This is the middle member of a two-stage vertical robot arm. It slides 1,000 mm on the robot's nose, and the next stage slides on it.

From its lower end, 1,690 mm below its upper end: a pair of size 25 rails lies on the rear face from 58 to 1,538 mm, and a pair of size 20 rails on the front face from 18 to 1,618. Both pairs stand 60 mm between centres; the faces are 70 mm apart. An end plate closes each end and takes a belt pull of up to 4.8 kN toward the other end, 45 mm outside the left wall and 29 mm behind the rear face. If the lift overruns, a shock absorber in the plate, 52.5 mm behind the rear face, pushes it off with about 12 kN. On the right wall two belt-pulley carriers are clamped, 17 and 1,667 mm up and 20 mm in front of the rear face. Two small switch dogs go on the left wall, 486 and 1,532 mm up and 20 mm behind the front face, each on two M4 screws 24 mm apart.

Fully down, kick acceleration bends it by 560 N m in the front-to-rear direction. Every kilogram costs lift force. 120 a year.

Four rails along one light member ask for a constant section, so it is a 6063-T6 extrusion with its own die; 120 a year come to about 200 m. Sawn, milled and drilled, it weighs about 15 kg.

The section is a box, 110 x 70 mm. The front and rear walls are 12 mm, because they carry the bending and the rail screws' threads; the side walls only join them and are 4 mm. That gives I = 2.3 x 10⁶ mm⁴, about a twentieth less at the rail screws' holes, which are staggered front to rear; there 560 N m makes some 9 MPa. An overrun bends it by up to 12 kN x 87.5 mm, or 1,050 N m, and pulls at it too: some 21 MPa in all, far below the 160 or so at which 6063-T6 yields. Sway matters more than strength, and the thick walls lie where they help most.

An extrusion isn't straight enough for rails. Each seat is milled, and a 3 mm high land is left between the pair; both rails are pushed against its sides.

A rib inside the right wall thickens it to 10 mm for the carriers' M6 threads. Six M6 threads in each end, in the thick walls, hold the end plates. In an overrun the plate tilts about the front edge, and the three rear screws take 12 kN x 122.5 / 64 / 3, some 8 kN each; an M6 screw of class 8.8 yields at about 13 kN. The belt tilts the plate about the left rear corner; even if the screw farthest from there held it alone, it would take only 4.8 kN x 45 / 95, or 2.3 kN.

The part in CadQuery (millimetres):

```python
"""First stage, drawn where it stands in the robot with the arm up: its lower end lies at z = 712, its front face at y = -910
and its rear face at y = -840; x = 0 is its middle, and the right wall is on the +X side."""

import math
import cadquery as cq

LIFT = (-1000, 0)  # of the first stage; the wrist goes twice as far
GUIDE_25 = (23, 60, 6)  # width, pitch, screw
GUIDE_20 = (20, 60, 5)
RAIL_END = 20
TRIP = 3
TAKE_UP = 6
DOG_L, DOG_SCREW, DOG_SCREW_X = 40, 4, 12
SENSOR_H = 18
LEFT_CHEEK_TOP = 1180
SHELF_T = 32
STAGE_X, STAGE_Y, STAGE_Z, STAGE_WALLS, STAGE_RIB = 55, (-910, -840), (712, 2402), (4, 12), (10, 16)
END_T = 15
END_SCREW, END_SCREW_L, END_SCREW_PITCH = 6, 30, 1
ARM_RAIL_X = 30
LAND_H = 3
REAR_RAIL_Z = 770
REAR_RAIL_L = 1480
FRONT_RAIL_Z = 730
FRONT_RAIL_L = 1600
DOUBLER_Y, TAKE_UP_EYE, TAKE_UP_SCREW = -846, 62, 6
DOUBLER_Z = (STAGE_Z[0] + TAKE_UP_EYE, STAGE_Z[1] - TAKE_UP - TAKE_UP_EYE)
SIDES = (-1, 1)


def stage_section():
    """The outline and the hollow of the extrusion. The rails' seats are milled, with a datum land between each pair;
    a rib on the right wall takes the screws that lock the take-ups."""
    x, front, rear = STAGE_X - STAGE_WALLS[0], STAGE_Y[0] + STAGE_WALLS[1], STAGE_Y[1] - STAGE_WALLS[1]
    rib_x, rib_y, outside = STAGE_X - STAGE_RIB[0], rear - STAGE_RIB[1], []
    for y, guide, s in zip(STAGE_Y, (GUIDE_20, GUIDE_25), SIDES):
        land = ARM_RAIL_X - guide[0] / 2
        outside += [(s * STAGE_X, y), (s * land, y), (s * land, y + s * LAND_H),
                    (-s * land, y + s * LAND_H), (-s * land, y), (-s * STAGE_X, y)]
    return outside, [(-x, front), (x, front), (x, rib_y - 6), (rib_x, rib_y), (rib_x, rear), (-x, rear)]


def rail_points(guide, length, z):
    """The screws of a pair of rails that start at height z."""
    pitch = guide[1]
    end = RAIL_END + (length - 2 * RAIL_END) % pitch // 2
    return [(s * ARM_RAIL_X, z + along) for s in SIDES for along in range(end, length, pitch)]


outside, inside = stage_section()
length = STAGE_Z[1] - STAGE_Z[0]
hollow = (
    cq.Workplane("XY", origin=(0, 0, STAGE_Z[0]))
    .polyline(inside).close().extrude(length)
    .edges("|Z").edges("not (<X or <Y)").fillet(3)
    .edges("|Z and (<X or <Y)").fillet(4)
)
stage = cq.Workplane("XY", origin=(0, 0, STAGE_Z[0])).polyline(outside).close().extrude(length).cut(hollow)

# Rail screws, through the rear and front walls
rear_holes = (
    cq.Workplane("XZ", origin=(0, STAGE_Y[1], 0))
    .pushPoints(rail_points(GUIDE_25, REAR_RAIL_L, REAR_RAIL_Z))
    .circle(GUIDE_25[2] / 2).extrude(STAGE_WALLS[1])
)
front_holes = (
    cq.Workplane("XZ", origin=(0, STAGE_Y[0] + STAGE_WALLS[1], 0))
    .pushPoints(rail_points(GUIDE_20, FRONT_RAIL_L, FRONT_RAIL_Z))
    .circle(GUIDE_20[2] / 2).extrude(STAGE_WALLS[1])
)
stage = stage.cut(rear_holes).cut(front_holes)

# A dog just past each end of the lift's stroke, on the left wall
switch_z = LEFT_CHEEK_TOP + SHELF_T + SENSOR_H / 2
dog_z = [switch_z - end - s * (TRIP + DOG_L / 2) for end, s in zip(LIFT, SIDES)]
dog_holes = (
    cq.Workplane("YZ", origin=(-STAGE_X, 0, 0))
    .pushPoints([(-890, z + s * DOG_SCREW_X) for z in dog_z for s in SIDES])
    .circle(DOG_SCREW / 2).extrude(STAGE_WALLS[0])
)
stage = stage.cut(dog_holes)

# Take-up locks, through the rib on the right wall
lock_holes = (
    cq.Workplane("YZ", origin=(STAGE_X - STAGE_RIB[0], 0, 0))
    .pushPoints([(DOUBLER_Y - 14, z + s * (TAKE_UP_EYE - 17)) for z, s in zip(DOUBLER_Z, SIDES)])
    .circle(TAKE_UP_SCREW / 2).extrude(STAGE_RIB[0])
)
stage = stage.cut(lock_holes)

# Blind threads in both ends, with the tap drill running on under them
end_points = [(x, y) for x in (-40, 0, 40) for y in (STAGE_Y[0] + 6, STAGE_Y[1] - 6)]
depth = math.ceil(END_SCREW_L - END_T + 2 * END_SCREW_PITCH)
for z, s in zip(STAGE_Z, SIDES):
    for d, deep in ((END_SCREW, depth), (END_SCREW - END_SCREW_PITCH, depth + 2 * END_SCREW_PITCH)):
        stage = stage.cut(
            cq.Workplane("XY", origin=(0, 0, z)).pushPoints(end_points).circle(d / 2).extrude(-s * deep)
        )

result = stage
```
